Two cylinders tilt a harvester head, each hung by a 35 mm pin under a welded yoke. This part holds the pin's inner end; the yoke's side holds the other. Take as datum the corner where the underside of the yoke's top plate meets the rear face of its front plate. The pin's axis lies 150 mm behind it and 85 mm below, parallel to both plates. The top plate runs back 195 mm from the corner, and the front plate down 150 mm. The cylinder's eye stands 1 mm from the part. Its barrel, 70 mm in diameter, begins 56 mm below the pin and is wider than the eye, so it reaches 2.5 mm into the part's plane. The pin enters the part by 13 mm, with a 3 mm taper at its end, and loads it with up to 39 kN. Yearly need: 160.

A flat plate in the corner can be welded along two edges, so the pin's load flows into both yoke plates. It is 15 mm S355, laser cut; the 35 mm hole is bored after welding, in line with the yoke's side.

The pin bears on 10 mm at full diameter: 39,000 / (35 × 10) = 111 MPa, well under yield.

Round the hole the plate has a 36 mm radius. That leaves (72 − 35) × 15 = 555 mm² beside the pin, or 70 MPa, and ends 20 mm short of the barrel, which would otherwise strike it.

The upper edge is 187 mm long and stops 8 mm inside the top plate's rear edge, which leaves room for the weld's end. The front edge is 110 mm long. Straight flanks join both to the round.

The model, in CadQuery:

```python
"""Tilt lug. x runs to the back and y up; the brief's corner lies at (315, 1575), and the middle of the plate's thickness at z = 0."""

import math
import cadquery as cq

LIGHT = 10
PLATE = 15
PIVOT = 35


def polar(radius, angle, about=(0, 0)):
    return (about[0] + radius * math.cos(math.radians(angle)), about[1] + radius * math.sin(math.radians(angle)))


def bearing(a, b):
    return math.degrees(math.atan2(b[1] - a[1], b[0] - a[0]))


TILT_ANCHOR = (465, 1490)
YOKE_FRONT = 300
YOKE_BACK = 510
YOKE_TOP = 1590

top, front = YOKE_TOP - PLATE, YOKE_FRONT + 5 + LIGHT
back = YOKE_BACK - 8
radius = 36

# The straight sides run tangent to the round end about the tilt anchor
low_corner, back_corner = (front, top - 110), (back, top)
start = bearing(TILT_ANCHOR, low_corner) + math.degrees(math.acos(radius / math.dist(TILT_ANCHOR, low_corner))) - 360 * (bearing(TILT_ANCHOR, low_corner) > 0)
end = bearing(TILT_ANCHOR, back_corner) - math.degrees(math.acos(radius / math.dist(TILT_ANCHOR, back_corner)))

result = (
    cq.Workplane("XY")
    .moveTo(front, top)
    .lineTo(*low_corner)
    .lineTo(*polar(radius, start, TILT_ANCHOR))
    .threePointArc(polar(radius, (start + end) / 2, TILT_ANCHOR), polar(radius, end, TILT_ANCHOR))
    .lineTo(*back_corner)
    .close()
    .moveTo(*TILT_ANCHOR)
    .circle(PIVOT / 2)
    .extrude(PLATE / 2, both=True)
)
```
